Inside a turning puzzle cube, each corner is held by a foot hooked into a hidden ball. Datum: the cube's centre and middle planes; D is the corner's diagonal.

- Three edge pieces cover the foot at radius 16.55 mm, with 0.1 mm play. Their bodies stop 4.4 mm from the middle planes, and their covers reach 6.8 mm. Overlap: at least 1.5 mm. Near radius 20 they come within 2.6 mm of D.
- The corner's shell has a three-sided bore: inradius 1.76 mm at 29 mm out, corners R1.16 toward the faces, 0.5° a side wider inward. It seats at radius 21 and ends at 25.4 mm.
- Three barbs, toward the faces like the bore's corners, reach to 1.8 mm from D and catch at 27.2 mm; their shanks stand 2.6 mm off.
- Pull: 7.5 N.
- One foot in eight also locks three centres and three edges, through 1.6 mm grooves ending 4.5 mm from the centres' axes and 2.8 mm from the edges' middle planes.
- 2.4 million a year.

The foot is one ABS moulding: a hook, a neck and a stem.

The hook is a spherical triangle, 2.25 mm thick, with its top at radius 16.45 mm. It starts 4.6 mm from the middle planes, so the edges cover about 2.2 mm of it and slide past with 0.2 mm between. The neck is three-sided, with its flats toward the edges, and tapers by 9° to pass between them. It ends in the shoulder at 21 mm that the shell is pressed down to.

The stem is 0.04 mm larger than the bore on each flat. Beyond the shell a groove, 2 mm long, leaves a 3.2 mm core and a head that the barbs catch by 0.6 mm. At 7.5 N that core sees 7.5 / 8 = 0.9 MPa. A conical hole keeps the root from being a thick lump.

The locking version adds six ribs, 1.4 mm wide.

The part in CadQuery (millimetres):

```python
"""Foot. Hooks under three edges, and carries a corner on its grooved stem"""

from math import radians, tan
import cadquery as cq

HALF = 25
PLAY = 0.2  # between pieces that slide past each other
WALL = 1.0
FIT_DRAFT = 0.5  # degrees
LEAD_IN, ROOT_R = 0.3, 0.3  # chamfers, and inside corners
POST_TOP = 25.4
BALL_R = 20.5
SEAT_PLAY = 0.5  # under a shell, so that the edges' wings can ride over its foot as the corner goes in
TRACK_R, TONGUE_R = 16.5, 14.2
TRACK_PLAY = 0.1  # the springs take this up, and draw the corners together
SLICE = 4.5  # below the track, the layers part on planes this far from the centre
TIP_R = 1.5
NECK, NECK_R, NECK_TAPER = 2.9, 1.8, 9
STEM, STEM_R, STEM_END = 1.8, 1.2, 29
GROOVE_D, GROOVE_L = 3.2, 2  # under the stem's head
GAP = PLAY / 2
SEAT_R = BALL_R + SEAT_PLAY
UNDER_R = TRACK_R - TRACK_PLAY / 2
ORIGIN = (0, 0, 0)
DIAGONAL = cq.Plane(ORIGIN, xDir=(-1, -1, 2), normal=(1, 1, 1))


def ball(radius):
    return cq.Workplane("XY").sphere(radius)


def along_diagonal(distance):
    return cq.Workplane(DIAGONAL).workplane(offset=distance)


def tapered(inradius, corner, start, length, angle):
    """A rounded triangle drawn along the diagonal, narrowing as it rises."""
    return (
        along_diagonal(start)
        .polygon(3, 4 * (inradius - corner))
        .offset2D(corner)
        .extrude(length, taper=angle)
    )


def corner_block(start, end, radius):
    """A block in the first octant whose three inner edges are rounded."""
    size = end - start
    return (
        cq.Workplane("XY", origin=(start, start, start))
        .box(size, size, size, centered=False)
        .edges("(<X and <Y) or (<Y and <Z) or (<X and <Z)")
        .fillet(radius)
    )


plate = corner_block(SLICE + GAP, HALF, TIP_R)
neck = tapered(NECK, NECK_R, TRACK_R - WALL, SEAT_R - TRACK_R + 2 * WALL, NECK_TAPER)

stem_length = STEM_END - BALL_R + WALL
spread = stem_length * tan(radians(FIT_DRAFT))  # the stem has its nominal size at its end
stem = tapered(STEM + spread, STEM_R + spread, STEM_END - stem_length, stem_length, FIT_DRAFT)

groove = (
    along_diagonal(POST_TOP)
    .circle(1.5 * GROOVE_D)
    .circle(GROOVE_D / 2)
    .extrude(GROOVE_L)
    .edges("%CIRCLE")
    .fillet(ROOT_R)
)
bore = cq.Solid.makeCone(
    STEM,
    STEM - WALL,
    SEAT_R - TONGUE_R + WALL,
    DIAGONAL.zDir * (TONGUE_R - WALL),
    DIAGONAL.zDir,
)

# the neck's root, where it leaves the ball
root = DIAGONAL.zDir * UNDER_R
foot = (
    plate.intersect(ball(UNDER_R))
    .union(neck)
    .edges()
    .filter(lambda e: all((p - root).Length < NECK + WALL for p in (e.startPoint(), e.endPoint())))
    .fillet(ROOT_R)
)
foot = foot.intersect(ball(SEAT_R))  # the shoulder that the shell is pressed down to
foot = foot.union(stem).faces(">(1,1,1)").edges().chamfer(LEAD_IN)
foot = foot.cut(groove).cut(ball(TONGUE_R)).cut(bore)

result = foot
```
